This is the fixed middle of a folding cockpit table, 349 wide. With a 12 mm cleat across each end the table is 603 long. The cleats have grooves at least 5.1 wide and 5.5 deep at mid-thickness. They are glued to the panel over their middle 70 only.

Take the centre of the top as datum, y toward the pedestal. Four brass hinges cross the long edges at y ±185.5. Each plate is 30 wide, 2.5 thick and reaches 33 in; its knuckle is 6 deep within 9 of the edge. The plate's inner end is a half circle. Its three 3.5 x 12 screws go in from above: two 18 in from the edge, 9 to either side of the plate's middle, and one 26.5 in, on the middle. The hinges must lie flush.

Fittings below use 3.5 mm screws that enter up to 12:

- hinge strap: x ±62, ±102, ±142; y 248.5 and 278.5
- strut saddles: x ±110; y 99.5 and 139.5
- strut clip: x 0; y -264.5 and -236.5
- edge bearers: x ±162.5; y 0 and ±130
- buffer: x 0; y 18.5

A 250 N load at the far end bends the panel with 99 Nm at the saddles. Salt, sun, wet plates; 200 a year.

Teak stands wet and sun, and holds screws. The blank is edge-glued from boards with the grain lengthwise, because the table bends along its length. At 15 thick, 99 Nm over 349 × 15² / 6 = 13,100 mm³ is 7.6 MPa, which is low for teak along the grain. The thickness also leaves 3 of wood over the 12 mm pilot holes, so no screw from below breaks through the top.

The body is 579 long between the cleats. A tongue 5 thick and 5 long at each end enters their grooves, so that the panel can slide in them as it swells.

The hinge pockets are routed 2.5 deep, with deeper steps of 6.2 at the edge for the knuckles. Their round ends suit the cutter, and 0.2 of play all round lets the plates drop in. All 25 pilots underneath are drilled by the same machine. The long edges are rounded by 3 above and 2 below. Varnish finishes the panel.

CAD program (FreeCAD, mm):

```python
"""Centre panel. Grain lengthwise; the blank is edge-glued from boards and drawn as one"""

from math import radians, sin
import FreeCAD as App
import Part
from FreeCAD import Vector

DECK_Z = 56
TOP_Z = DECK_Z + 740
BACK_Y = -136
TABLE_L = 603
PANEL_W = 349
BOARD_T = 15
JOINT_GAP = 0.1
EDGING = 12
TONGUE_T = 5
TONGUE_L = 5
BEARER_W = 24
BEARER_PITCH = 130
EDGE_R = 3
EASE_R = 2
BEARER_X = (PANEL_W - BEARER_W) / 2
BOARD_L = TABLE_L - 2 * EDGING
TABLE_Y = BACK_Y - TABLE_L / 2
JOINT_X = (PANEL_W + JOINT_GAP) / 2
HINGE_L, HINGE_W, HINGE_T, HINGE_Y, POCKET_PLAY = 66, 30, 2.5, 185.5, 0.2
KNUCKLE_L = 9
KNUCKLE_R = 3
HINGE_SCREWS = [(18, -9), (26.5, 0), (18, 9)]
PILOT = 2.5
PILOT_DEPTH = 12
PIVOT_Y, PIVOT_Z = -125, TOP_Z - 7
STRAP_HOLE_X = 62
STRAP_SLOT_X = (102, 142)
STRAP_ROWS = (-159, -189)
STRUT_D = 11.112
STRUT_L = 370
STRUT_ANGLE = 47
STRUT_Y = -318
STRUT_DROP = 10
STRUT_HOLE = 11.5
SADDLE_X = 110
SADDLE_PITCH = 40
CLIP_PITCH = 28
SEAT_DOWN = 12
UNDER_Z = TOP_Z - BOARD_T
STRUT_Z = UNDER_Z - STRUT_DROP
SEAT_REACH = STRUT_L - (STRUT_HOLE - STRUT_D) / 2  # to the axis of the trough on the pedestal that the strut's foot bears on
SEAT_Z = STRUT_Z - SEAT_REACH * sin(radians(STRUT_ANGLE))
STRAP_HOLES = [(s * STRAP_HOLE_X, y) for s in (-1, 1) for y in STRAP_ROWS]
STRAP_SLOTS = [(s * x, y) for s in (-1, 1) for x in STRAP_SLOT_X for y in STRAP_ROWS]
SADDLE_SCREWS = [(s * SADDLE_X, STRUT_Y + k * SADDLE_PITCH / 2) for s in (-1, 1) for k in (-1, 1)]
CLIP_SCREWS = [(0, STRUT_Y - STRUT_L + k * CLIP_PITCH / 2) for k in (-1, 1)]
BUMPER_AT = (0, PIVOT_Y - round(PIVOT_Z - SEAT_Z + SEAT_DOWN / 2))
BEARER_SCREWS = [(s * BEARER_X, TABLE_Y + k * BEARER_PITCH) for s in (-1, 1) for k in (-1, 0, 1)]
PANEL_PILOTS = STRAP_HOLES + STRAP_SLOTS + SADDLE_SCREWS + CLIP_SCREWS + BEARER_SCREWS + [BUMPER_AT]


def hinge_outlines(play):
    """A whole hinge and its thicker knuckle part in plan, across the joint line x = 0."""
    x = (HINGE_L - HINGE_W) / 2
    r = HINGE_W / 2 + play
    plate = Part.Face(Part.Wire([
        Part.LineSegment(Vector(-x, -r, 0), Vector(x, -r, 0)).toShape(),
        Part.Arc(Vector(x, -r, 0), Vector(x + r, 0, 0), Vector(x, r, 0)).toShape(),
        Part.LineSegment(Vector(x, r, 0), Vector(-x, r, 0)).toShape(),
        Part.Arc(Vector(-x, r, 0), Vector(-x - r, 0, 0), Vector(-x, -r, 0)).toShape(),
    ]))
    kx = KNUCKLE_L + play - KNUCKLE_R
    ky = r - KNUCKLE_R
    knuckle = Part.makePlane(2 * kx, 2 * ky, Vector(-kx, -ky, 0)).makeOffset2D(KNUCKLE_R)
    return plate, knuckle


def hinge_pocket():
    plate, knuckle = hinge_outlines(POCKET_PLAY)
    screws = [
        Part.makeCylinder(PILOT / 2, PILOT_DEPTH, Vector(s * x, y, -PILOT_DEPTH))
        for s in (-1, 1)
        for x, y in HINGE_SCREWS
    ]
    recess = plate.extrude(Vector(0, 0, -HINGE_T))
    return recess.multiFuse([knuckle.extrude(Vector(0, 0, -2 * KNUCKLE_R - POCKET_PLAY))] + screws)


def board(x0, x1, rounded, below):
    """A board with a tongue at each end, its long edges at `rounded` eased; the dining face is z = 0."""
    body = Part.makeBox(x1 - x0, BOARD_L, BOARD_T, Vector(x0, -BOARD_L / 2, -BOARD_T))
    for x in rounded:
        for z, radius in ((0, EDGE_R), (-BOARD_T, below)):
            middle = Vector(x, 0, z)
            edge = min(body.Edges, key=lambda e: e.CenterOfMass.distanceToPoint(middle))
            body = body.makeFillet(radius, [edge])
    tongues = Part.makeBox(
        x1 - x0,
        BOARD_L + 2 * TONGUE_L,
        TONGUE_T,
        Vector(x0, -BOARD_L / 2 - TONGUE_L, -(BOARD_T + TONGUE_T) / 2),
    )
    return body.fuse(tongues).removeSplitter()


half = PANEL_W / 2
pocket = hinge_pocket()
pockets = [
    pocket.translated(Vector(i * JOINT_X, j * HINGE_Y, 0))
    for i in (-1, 1)
    for j in (-1, 1)
]
pilots = [
    Part.makeCylinder(PILOT / 2, PILOT_DEPTH, Vector(x, y - TABLE_Y, -BOARD_T))
    for x, y in PANEL_PILOTS
]

result = board(-half, half, (-half, half), EASE_R).cut(pockets + pilots).removeSplitter()
Part.show(result)
```
